Users set a clamp for panel thickness by moving its spindle, and lock it with this nut, using finger and thumb.

The spindle is threaded 5/16-18 UNC. The nut bears on a steel washer 18 mm across with an 8.7 mm hole. Measured from that washer's face, the spindle stands out 13.5 mm with a 16 mm panel, and further with thicker ones. The thread should be fully used at that setting.

The nut only locks; a second nut on the other side of the arm takes the pressing force. It is turned often, by dusty or oily fingers, and must not wear loose. We need 2,000 a year.

Frequent turning would wear a plastic thread, so glass-filled nylon is moulded round a knurled brass insert, 11.5 mm across, for which the body has a plain bore. The brass also bears directly on the washer, outside its 8.7 mm hole.

At 11 mm high, the nut's whole thread is engaged on a 16 mm panel, with 2.5 mm of spindle to spare.

The grip is a collar 18 mm across and 5 mm high at the outer end, where the fingers reach it clear of the arm. It has 24 flutes, 0.5 mm deep. The rest is a plain 16 mm barrel, which leaves a little over 2 mm of plastic round the insert. Both lengths taper by 1° away from the step beneath the collar, so the mould parts there and no parting line crosses the flutes.

The model, in FreeCAD:

```python
"""Thumb nut."""

import math

import FreeCAD as App
import Part
from FreeCAD import Vector

THUMB_INSERT_D = 11.5
THUMB_D, THUMB_H, KNURL_D, KNURL_H = 16, 11, 18, 5
FLUTE_COUNT, FLUTE_R, FLUTE_DEPTH = 24, 0.8, 0.5
DRAFT = 1

collar_h = THUMB_H - KNURL_H
knurl_draft = KNURL_H * math.tan(math.radians(DRAFT))

# Turned half a pitch so that the cone's seam falls in a flute
head = Part.makeCone(
    KNURL_D / 2, KNURL_D / 2 - knurl_draft, KNURL_H, Vector(0, 0, collar_h)
).rotated(Vector(0, 0, 0), Vector(0, 0, 1), 180 / FLUTE_COUNT)

# The flutes widen upwards as the knurl narrows
flute = Part.makeCone(
    FLUTE_R,
    FLUTE_R + knurl_draft,
    KNURL_H,
    Vector(KNURL_D / 2 + FLUTE_R - FLUTE_DEPTH, 0, collar_h),
)
flutes = [
    flute.rotated(Vector(0, 0, 0), Vector(0, 0, 1), (i + 0.5) * 360 / FLUTE_COUNT)
    for i in range(FLUTE_COUNT)
]
head = head.cut(flutes)

# The plain barrel, named collar in this code, narrows from THUMB_D under the knurl down to its foot
foot_r = THUMB_D / 2 - collar_h * math.tan(math.radians(DRAFT))
collar = Part.makeCone(foot_r, THUMB_D / 2, collar_h)

nut = head.fuse(collar).cut(Part.makeCylinder(THUMB_INSERT_D / 2, THUMB_H))

result = nut
Part.show(result)
```
